Middle body section of a servo motor. It holds the wound stator and carries its heat away, at up to 100 °C.

Datum: front face z = 0, motor axis x = y = 0; the rear shield's face is at z = 70.5.
- Stator: steel, 74.1 mm across, z = 12.5 to 54.5, entered from the front, notched 2.2 x 0.8 at -x. Peak torque 7.16 N m.
- Both shields: 73.96 mm spigots 4.5 long, with O-rings; 2.5 mm pins standing out 3 mm at (37.2, -14).
- Four M4 screws pass at (35, 21) and its quarter turns.
- Outside: 80 mm square, with 6 mm radius free about (±31.8, ±31.8).
- Terminal box on the -x flat: seal outline 57 x 25, centred at z = 40.5. M3 screws at (y, z) = (18.5, 21.5) and (-16.2, 59.5), outside the seal; M3 earth screw at (2.8, 56.5), inside. Five leads and a 5 x 3.4 plug enter it near z = 63.

We need 10,000 a year.

The outline is constant along z, so I saw it from an extruded 6063 section and bore it. No draft thins the wall, which is only 1.7 mm at the corner hollows. These have a 6.3 mm radius, just over the 6 mm that must stay free.

The stator seat is 74 mm, a shrink of 0.1 mm. Heating by 80 K takes back 74 x 80 x 0.000011 = 0.065 mm, so retaining compound fills the seat, and a 2 mm pin at z = 17 enters the stator's notch. The bore steps down to 72 mm at z = 54.5 and stops the stack.

The leads pass a 16 x 5 mm slot centred at z = 63. The 74 mm bore for the rear spigot ends in the slot's middle, so no thin fin stands between them.

The terminal box's two screw holes lie outside its seal, so they are blind. The earth and pin holes lie inside it and go through. Clocking holes are 2.7 mm wide and 4 mm deep at both ends.

CAD program (OpenSCAD, mm):

```openscad
// Housing. Its front face is z = 0, but the stations (_AT) count from the motor's mounting face, 23.5 in front of it.

$fn = 96;
eps = 0.01;

FRAME = 80;
// the long corners are cut back for the mounting screws
RELIEF = 25.5;
RELIEF_EDGE_R = 3;
RELIEF_ROOT_R = 6.3;
HOUSING_AT = 23.5;
REAR_AT = 94;
TIE_SPOT = [35, 21];
TIE_HOLE = 4.5;
CLOCK_SPOT = [37.2, -14];
CLOCK_HOLE = [2.7, 4];
M3 = 3;
STATOR_D = 74;
REAR_BORE = 72;
LAMINATIONS = 84;
LAMINATION_T = 0.5;
STACK_AT = 36;
STACK_L = LAMINATIONS * LAMINATION_T;
STATOR_PIN = [2, 4];
STATOR_PIN_AT = 40.5;
OUTLET_AT = 64;
OUTLET_TAP = 5.3;
OUTLET_TAP_DRILL = 6.1;
OUTLET_SPOTS = [[-19, 18.5], [19, -16.2]];  // its screws stand crosswise, clear of the stator's seat and of a tie screw
WIRE_SLOT = [16, 5];
WIRE_SLOT_AT = 86.5;
EARTH_AT = 80;
EARTH_Y = 2.8;

function pinwheel(spot) =
    let (x = spot[0], y = spot[1])
    [[x, y], [-y, x], [-x, -y], [y, -x]];

// Revolves a profile of (diameter, z) points.
module revolved(profile) {
    rotate_extrude()
        polygon([for (p = profile) [p[0] / 2, p[1]]]);
}

module body_outline() {
    offset(r = RELIEF_EDGE_R) offset(delta = -RELIEF_EDGE_R)
        offset(r = -RELIEF_ROOT_R) offset(delta = RELIEF_ROOT_R)
            union() {
                square([FRAME, 2 * RELIEF], center = true);
                square([2 * RELIEF, FRAME], center = true);
            }
}

// The room of a blind tapped hole that goes down from z = 0: the thread at its major diameter, and the drill's point.
module drilled(d, depth, tap, tap_depth) {
    revolved([
        [0, eps], [tap, eps], [tap, -tap_depth], [d, -tap_depth],
        [d, -depth], [0, -depth - d / 2 / tan(70)]
    ]);
}

module slot(size) {
    hull()
        for (s = [-1, 1])
            translate([s * (size[0] - size[1]) / 2, 0])
                circle(d = size[1]);
}

HOUSING_L = REAR_AT - HOUSING_AT;
STATOR_STOP = STACK_AT + STACK_L - HOUSING_AT;
HOUSING_FRONT = [
    [STATOR_D + 0.8, -eps], [STATOR_D + 0.8, 0], [STATOR_D, 0.8],
    [STATOR_D, STATOR_STOP], [REAR_BORE, STATOR_STOP]
];
REAR_STEP = WIRE_SLOT_AT - HOUSING_AT;  // the bore for the rear spigot runs out in the middle of the wire slot
HOUSING_REAR = [
    [REAR_BORE, REAR_STEP], [STATOR_D, REAR_STEP], [STATOR_D, HOUSING_L - 0.8],
    [STATOR_D + 0.8, HOUSING_L], [STATOR_D + 0.8, HOUSING_L + eps]
];
// (y, z) on the -x flat; blind, as they lie outside the terminal box's seal
OUTLET_TAPS = [for (s = OUTLET_SPOTS) [s[1], OUTLET_AT + s[0] - HOUSING_AT]];
// through, inside it
EARTH_SPOT = [EARTH_Y, EARTH_AT - HOUSING_AT];
PIN_SPOT = [0, STATOR_PIN_AT - HOUSING_AT];

module housing() {
    difference() {
        linear_extrude(HOUSING_L)
            body_outline();

        revolved(concat([[0, -eps]], HOUSING_FRONT, HOUSING_REAR, [[0, HOUSING_L + eps]]), $fn = 240);

        for (spot = pinwheel(TIE_SPOT))
            translate([spot[0], spot[1], -eps])
                cylinder(d = TIE_HOLE, h = HOUSING_L + 2 * eps);

        // a clocking hole in each end
        for (z = [-eps, HOUSING_L - CLOCK_HOLE[1]])
            translate([CLOCK_SPOT[0], CLOCK_SPOT[1], z])
                cylinder(d = CLOCK_HOLE[0], h = CLOCK_HOLE[1] + eps);

        // through the -x flat, drawn in (y, z)
        translate([-FRAME / 2 - eps, 0, 0])
            rotate([90, 0, 90])
                linear_extrude(12 + eps) {
                    translate([0, WIRE_SLOT_AT - HOUSING_AT])
                        slot(WIRE_SLOT);
                    translate(EARTH_SPOT)
                        circle(d = M3);
                    translate(PIN_SPOT)
                        circle(d = STATOR_PIN[0]);
                }

        for (spot = OUTLET_TAPS)
            translate([-FRAME / 2, spot[0], spot[1]])
                rotate([0, -90, 0])
                    drilled(2.5, OUTLET_TAP_DRILL, M3, OUTLET_TAP);
    }
}

housing();
```
